This wheel belongs to the last compound gear before a servo's output, where the torque is already high. Heights are from its underside.
- Driven by a case-hardened steel pinion: 8 teeth, module 0.3, 20°, shift +0.6, tip diameter 3.30 mm, teeth 0.03 mm thick of standard. Its full teeth span -0.35 to 1.45.
- Centre distance 5.52 mm; reduction about 3.6:1.
- Sits on another hardened pinion: 8 teeth of module 0.3, shift +0.5, turned down to 2.70 mm diameter over the lowest 1.1 mm, with a shoulder above. This pinion's bore must not be squeezed shut.
- The output gear's underside is at 1.45; either gear may float 0.15 mm.
- Torque 75 mN m at stall, both directions.
- 20,000 a year.

75 / 4.35 gives 17 N on the pitch circle, 18 N square to the tooth. With a face of 1.1 mm the contact pressure is √(18 x 115,000 / (π x 1.1 x 0.32)), nearly 1,400 MPa. Brass would be crushed, so the wheel is 16MnCr5 with hardened teeth.

29 teeth give 3.63:1. They are shifted inward by 0.55 and thinned by 0.09 mm to suit the fat pinion, and end at 8.97 mm diameter. The 1.1 mm thickness fills the seat and leaves 0.35 mm to the output gear, 0.2 at the worst float.

The piece is turned, hobbed and broached while soft. Its toothed hole takes the torque by shape and grips only the turned-down tips, by 0.03 mm. Quenching can move that size, so the hole is gauged after hardening.

The model, in FreeCAD:

```python
"""Third wheel."""

import FreeCAD as App
import Part
from FreeCAD import Vector
from math import acos, cos, pi, radians, sin, tan


class Gear:
    def __init__(self, teeth, shift, face, thinning, topping=0):
        self.teeth = teeth
        self.shift = shift
        self.face = face
        self.thinning = thinning
        self.topping = topping


module = 0.3
pressure_angle = 20
third_wheel = Gear(29, -0.55, 1.1, 0.09)
third_pinion = Gear(8, 0.5, 2.5, -0.02, 0.03)
seat_grip, flank_play, root_play = 0.03, 0.03, 0.3  # of a wheel on its pinion


def polar(r, angle):
    return Vector(r * cos(angle), r * sin(angle), 0)


def pitch_d(gear):
    return module * gear.teeth


def tip_d(gear):
    """A pinion's tips are topped, so that they keep a land."""
    return module * (gear.teeth + 2 + 2 * gear.shift) - 2 * gear.topping


def root_d(gear):
    return module * (gear.teeth - 2.5 + 2 * gear.shift)


def seat_d(pinion):
    """A pinion's teeth are turned down to this where its wheel sits."""
    return pitch_d(pinion) + module


def pilot_d(pinion):
    """The drilled hole between the teeth of a wheel's toothed hole, clear of the pinion's roots."""
    return round(20 * (root_d(pinion) + root_play)) / 20


def flank_points(gear, outside_d, thicker=0.0):
    """One flank of the tooth on +X as (radius, half angle), from its root to its tip."""
    alpha = radians(pressure_angle)
    base_r, root_r = pitch_d(gear) / 2 * cos(alpha), root_d(gear) / 2
    thickness = module * (pi / 2 + 2 * gear.shift * tan(alpha)) - gear.thinning + thicker
    start_r = max(base_r, root_r)

    def half_angle(r):
        roll = acos(min(base_r / r, 1))
        return thickness / pitch_d(gear) + (tan(alpha) - alpha) - (tan(roll) - roll)

    below_base = [root_r] if root_r < base_r else []
    return [(r, half_angle(r)) for r in below_base + [start_r, (start_r + outside_d / 2) / 2, outside_d / 2]]


def gear_outline(gear):
    flank, step = flank_points(gear, tip_d(gear)), 2 * pi / gear.teeth
    root_r, root_angle = flank[0]
    edges = []
    for k in range(gear.teeth):
        rising, falling = ([polar(r, k * step + side * angle) for r, angle in flank] for side in (-1, 1))
        if len(rising) > 3:
            edges.append(Part.LineSegment(rising[0], rising[1]).toShape())
        edges.append(Part.Arc(*rising[-3:]).toShape())
        edges.append(Part.Arc(rising[-1], polar(tip_d(gear) / 2, k * step), falling[-1]).toShape())
        edges.append(Part.Arc(falling[-1], falling[-2], falling[-3]).toShape())
        if len(falling) > 3:
            edges.append(Part.LineSegment(falling[1], falling[0]).toShape())
        next_root = polar(root_r, (k + 1) * step - root_angle)
        edges.append(Part.Arc(falling[0], polar(root_r, (k + 0.5) * step), next_root).toShape())
    return Part.Face(Part.Wire(edges))


def toothed_hole(pinion, depth):
    """It grips the turned-down tips of the pinion alone, so that the thin wall round the bore is squeezed less; the pinion's bore is made 0.01 wider for what is left.

    Flanks and roots have play: the wheel drops over the seat's chamfer when its teeth line up, and is then pressed home.
    """
    flank, step = flank_points(pinion, seat_d(pinion), flank_play), 2 * pi / pinion.teeth
    tooth = [(r, -angle) for r, angle in flank] + [(tip_d(pinion) / 2, 0)] + flank[::-1]
    points = [polar(r, k * step + angle) for k in range(pinion.teeth) for r, angle in tooth]
    teeth = Part.Face(Part.makePolygon(points + points[:1])).extrude(Vector(0, 0, depth))
    seat = Part.makeCylinder((seat_d(pinion) - seat_grip) / 2, depth)
    # the seam lies between two teeth
    seat.rotate(Vector(0, 0, 0), Vector(0, 0, 1), 180 / pinion.teeth)
    pilot = Part.makeCylinder(pilot_d(pinion) / 2, depth)
    return teeth.common(seat).fuse(pilot).removeSplitter()


wheel = third_wheel
pinion = third_pinion

gear = gear_outline(wheel).extrude(Vector(0, 0, wheel.face))
gear = gear.cut(toothed_hole(pinion, wheel.face))

result = gear
Part.show(result)
```
